Mechanics reach a patrol robot's drive motors through an opening in its belly. Design the cover for that opening.

Datum: the middle of the opening, x forward, y left, in mm.

- The opening is 176 long and 320 wide in a flat floor, 108 above the ground. Keep 100 clear of the ground.
- M6 threads for the cover stand at x ±80, y ±185.
- The heads of the floor's own screws, 10.5 across, stand under it at x 106 and −109, y ±185.
- Two waterproof loudspeakers, 84 square, lie on it at x −40, y ±85, and sound downward. Each has four M4 screws on a 70 square.
- Two servo drives, 76 × 138, lie on it at x 44, y ±82. Each has two M4 screws, 63 either side of its middle, and sheds heat through its flat base.
- Speakers and drives, 0.9 kg together, come down with the cover. Their screws go in from above.
- Spray and grit from the road.
- 200 covers a year.

Everything mounts on one plane, so the cover can stay flat: 3 mm 5052 sheet, laser-cut, 198 × 400 mm with 10 mm corners. It laps the opening by 11 mm at front and rear and by 40 mm at the sides, where the four 6.6 mm screw holes are. Lying under the floor it reaches down to 105 mm, and the screw heads still stay above the 100 mm limit.

Twelve 5.4 mm holes take M4 self-clinching nuts, pressed in from below. A 3 mm sheet would give a tapped M4 thread only four turns. The drives lie flat on the sheet, which passes their heat to the air below.

Each speaker sounds through seven slots, 54 × 4 mm and 8 mm apart, narrow enough to keep larger stones off the cone. The long edges have a 0.3 mm chamfer, because mechanics hold the cover by them. Then it is powder coated.

A dry lap would let spray in: between screws 370 mm apart the loaded sheet can sag by up to 0.3 mm, and the drives lie 6 mm from the joint. So the cover goes up on a bead of non-setting sealant, laid on the lap all round the opening, inside the screws. The speakers' rims are bedded on the same sealant. It lets the cover come down again, but the lap needs a fresh bead each time.

CAD program (FreeCAD, mm):

```python
"""Service door. Comes down with the servo drives and the speakers, and lets the gear motors out.
Its lap and the speakers' rims are bedded on non-setting sealant.

The origin lies on the ground under the drive axle; the middle of the opening is at x = 74, the floor's underside at z = 108.
"""

import FreeCAD as App
import Part
from FreeCAD import Vector

SIDES = (1, -1)  # left, right
CLEAR = {2: 2.4, 3: 3.4, 4: 4.5, 5: 5.5, 6: 6.6, 8: 9, 10: 11}  # ISO 273 medium
CLINCH = {3: 4.2, 4: 5.4, 5: 6.4}  # holes for self-clinching nuts and standoffs
EDGE_BREAK = 0.3  # on the cut edges of large sheets


def corners(dx, dy, x=0, y=0):
    return [(x + i * dx / 2, y + j * dy / 2) for j in SIDES for i in SIDES]


def both(spots):
    return [(x, side * y) for side in SIDES for x, y in spots]


def spots_of(middles, pattern):
    return [(x + u, y + v) for x, y in middles for u, v in pattern]


SKIN = 2
TUBE = 30
RAIL_Y = 185
RAIL_Z = 125
RAIL_LOW = RAIL_Z - TUBE / 2
DOOR_X = 74
DOOR_L = 198
DOOR_T = 3
DOOR_SCREWS = corners(160, 2 * RAIL_Y, DOOR_X)
BELLY_Z = RAIL_LOW - SKIN
SPEAKERS, SPEAKER_SCREWS = both([(34, 85)]), corners(70, 70)
SERVO_DRIVES, SERVO_DRIVE_SCREWS = both([(118, 82)]), both([(0, 63)])
DOOR_UNIT_SCREWS = spots_of(SPEAKERS, SPEAKER_SCREWS) + spots_of(SERVO_DRIVES, SERVO_DRIVE_SCREWS)


def pad(x, y, z, width, height, depth, radius):
    """Plate with rounded corners, its underside centred on the given point."""
    box = Part.makeBox(width, height, depth, Vector(x - width / 2, y - height / 2, z))
    uprights = [e for e in box.Edges if e.BoundBox.ZLength > depth / 2]
    return box.makeFillet(radius, uprights)


def holes(z, d, depth, spots):
    return [Part.makeCylinder(d / 2, depth, Vector(x, y, z)) for x, y in spots]


def window(z, width, height, depth, spots):
    """Slots along x with round ends."""
    r = height / 2
    u = width / 2 - r
    outline = Part.Wire([
        Part.LineSegment(Vector(-u, -r, z), Vector(u, -r, z)).toShape(),
        Part.Arc(Vector(u, -r, z), Vector(u + r, 0, z), Vector(u, r, z)).toShape(),
        Part.LineSegment(Vector(u, r, z), Vector(-u, r, z)).toShape(),
        Part.Arc(Vector(-u, r, z), Vector(-u - r, 0, z), Vector(-u, -r, z)).toShape(),
    ])
    slot = Part.Face(outline).extrude(Vector(0, 0, depth))
    return [slot.translated(Vector(x, y, 0)) for x, y in spots]


def break_edges(sheet, size):
    """Chamfers the long cut edges on both faces of a sheet; size 0 leaves them as the laser cuts them."""
    if not size:
        return sheet
    return sheet.makeChamfer(size, [e for e in sheet.Edges if isinstance(e.Curve, Part.Line) and e.Length > 10])


FRONT_TUBE_L = 2 * RAIL_Y + TUBE
edge = EDGE_BREAK

bottom = BELLY_Z - DOOR_T
door = pad(DOOR_X, 0, bottom, DOOR_L, FRONT_TUBE_L, DOOR_T, 10)
door = door.cut(
    window(bottom, 54, 4, DOOR_T, [(x, y + 8 * k) for x, y in SPEAKERS for k in range(-3, 4)])
    + holes(bottom, CLEAR[6], DOOR_T, DOOR_SCREWS)
    + holes(bottom, CLINCH[4], DOOR_T, DOOR_UNIT_SCREWS)
)
door = break_edges(door, edge)

result = door
Part.show(result)
```
